Two of these tracks, one along each long side of a robot's base, carry a scissor lift. Positions are from the track's middle. It stands on ledges between end walls 654 mm apart, their tops 15 mm below its centre line, and is held to a side wall 13.2 mm behind it by M5 screws, which come through the wall into threads in the track at ±84 mm. Links turn on 8 mm pins at ±95 mm. Plastic rollers with 12 mm hubs travel on the centre line between 160 and 292 mm, at both ends. They turn on the ends of two crossbars, each 16 mm wide along the track, which must stay 25 mm clear of the end walls so that no finger is crushed. One track also carries two M3 position sensors, at 160 and 292 mm and 10.5 mm below the centre line; the other holds an M4 cable clip on its top edge at 68 mm. The lift loads each track with 300 N, spread over two pins and two rollers. Ten tracks a year are needed, for dry rooms.

Pins and rollers share one centre line, so a flat bar with holes and two slots does everything. I take 30 × 8 mm 6061, sawn to 653 mm, which drops between the end walls with 1 mm to spare.

The slots are 12.2 mm wide and run 2 mm past the rollers' travel at each end. Below a slot 8.9 mm of metal remains. With 75 N on a roller in mid-slot, this strip, held at both ends over 148 mm, sees 75 × 148/8 = 1,390 N mm, or 13 MPa, and sags 0.04 mm.

The slots are routed and the pin holes reamed to 8 mm for a press fit. Both tracks get the threads for sensors and clip, so there is one part and not a pair. The bar is anodised black, which gives the rollers a hard surface.

The part in CadQuery (millimetres):

```python
"""Lower track, laid flat. The origin is the middle of its inner face: x runs along it, y is up when it stands, z points at the side wall."""

import math
import cadquery as cq

LINK = 232
LINK_ANGLE = 38
PIVOT_Y = 95
LIFT_RANGE, OVERRUN = (-20, 80), 2  # at the slots' ends 25 stay free between crossbar and end wall (ISO 13854)
LINK_RISE = LINK * math.sin(math.radians(LINK_ANGLE))
SLIDER_Y = [PIVOT_Y + math.sqrt(LINK**2 - (LINK_RISE + z) ** 2) for z in LIFT_RANGE]
SLOT_Y = (SLIDER_Y[0] + OVERRUN, SLIDER_Y[1] - OVERRUN)
TRACK_T, TRACK_H, TRACK_LENGTH, TRACK_SLOT = 8, 30, 653, 12.2
TRACK_SCREW_Y = 84
LIMIT_SCREW_Z = -10.5
TIE_D = 8
P_CLIP_Y = 68
PITCH = {3: 0.5, 4: 0.7, 5: 0.8, 6: 1}
SIDES = (-1, 1)


def tapped_hole(point, d, depth):
    """A blind thread running down -y from point, drilled two pitches deeper than it is tapped; it ends in the drill's point."""
    core_r = (d - PITCH[d]) / 2
    core_depth = depth + 2 * PITCH[d]
    tip = core_r / math.tan(math.radians(59))
    return (
        cq.Workplane("XY", origin=point)
        .polyline([
            (0, 0),
            (d / 2, 0),
            (d / 2, -depth),
            (core_r, -depth),
            (core_r, -core_depth),
            (0, -core_depth - tip),
        ])
        .close()
        .revolve(360, (0, 0), (0, 1))
    )


def make_lower_track():
    slot_middle = sum(SLOT_Y) / 2
    slot_length = SLOT_Y[0] - SLOT_Y[1] + TRACK_SLOT
    return (
        cq.Workplane("XY")
        .box(TRACK_LENGTH, TRACK_H, TRACK_T, centered=(True, True, False))
        .faces(">Z")
        .workplane(origin=(0, 0, 0))
        .pushPoints([(s * slot_middle, 0) for s in SIDES])
        .slot2D(slot_length, TRACK_SLOT)
        .cutThruAll()
        .pushPoints([(s * PIVOT_Y, 0) for s in SIDES])
        .hole(TIE_D)
        .pushPoints([(s * TRACK_SCREW_Y, 0) for s in SIDES])
        .hole(5)
        .pushPoints([(y, LIMIT_SCREW_Z) for y in SLIDER_Y])
        .hole(3)
        .cut(tapped_hole((P_CLIP_Y, TRACK_H / 2, TRACK_T / 2), 4, 9))
    )


result = make_lower_track()
```
